Inside a stator with a 76 mm bore, 24 slots and a length of 88 mm, this part carries the flux of a two-pole, 50 Hz motor and passes up to 18 N·m to the shaft. It is pressed on a ground seat 32.04 mm in diameter and 88 mm long, up to a 33.5 mm collar, and must run with an air gap of 0.4 mm. An aluminium cage is poured through it while it is hot: the cage needs about 1,300 mm² of conductor in all, spread round the rim, and ends in rings from 35 to 74 mm in diameter. We need 50,000 a year.

Like any core in an alternating field it is laminated: 176 sheets of 0.5 mm M400-50A, stamped and interlocked. The discs left over from the stator's 76 mm bore are large enough, so they cost no extra sheet.

Twenty-eight slots of 47 mm² give the cage 1,320 mm². They are 14 mm deep and narrow from 4.5 to 2.5 mm towards the shaft, which leaves teeth of nearly even width, about 3 mm. Bridges of 0.85 mm close them at the rim and keep the melt in.

The slots are skewed by 15 degrees over the length. That is one stator slot, 360 / 24, so no bar meets a whole stator tooth at once and the rotor cogs less.

Bore and rim are ground in one holding after casting, to 32 and 75.2 mm. The rim then runs true to the shaft, which a 0.4 mm gap needs, and the bore is 0.04 mm tight on its seat.

CAD program (build123d, mm):

```python
"""Rotor core."""

from functools import cache
from build123d import *

CORE_L = 88
STATOR_BORE = 76
AIR_GAP = 0.4
ROTOR_R, BARS, SKEW, BAR_TOP, BAR_FOOT = STATOR_BORE / 2 - AIR_GAP, 28, 15, (34.5, 2.25), (24, 1.25)
ROTOR_BORE = 32


def outline(corners):
    with BuildSketch() as sketch:
        Polygon(*[c[:2] for c in corners], align=None)
        for u, v, radius in [c for c in corners if len(c) == 3]:
            fillet(sketch.vertices().sort_by_distance((u, v, 0))[0], radius)
    return sketch.sketch


def turned(corners, arc=360):
    with BuildPart() as body:
        with BuildSketch(Plane.XZ):
            add(outline(corners))
        revolve(axis=Axis.Z, revolution_arc=arc)
    return body.part


def tube(inner, outer, z0, z1):
    return turned([(inner, z0), (outer, z0), (outer, z1), (inner, z1)])


@cache
def rotor_bars():
    (top, wide), (foot, narrow) = BAR_TOP, BAR_FOOT
    with BuildLine() as pear:
        outer = ThreePointArc((top, -wide), (top + wide, 0), (top, wide))
        inner = ThreePointArc((foot, narrow), (foot - narrow, 0), (foot, -narrow))
        Line(outer @ 1, inner @ 0)
        Line(inner @ 1, outer @ 0)
    bar = Solid.extrude_linear_with_rotation(Face(pear.wire()), (0, 0, 0), (0, 0, CORE_L), SKEW)
    return [bar.rotate(Axis.Z, 360 / BARS * k) for k in range(BARS)]


stock = 0

with BuildPart() as core:
    add(tube(ROTOR_BORE / 2 - stock, ROTOR_R + stock, 0, CORE_L))
    add(rotor_bars(), mode=Mode.SUBTRACT)

result = core.part
```
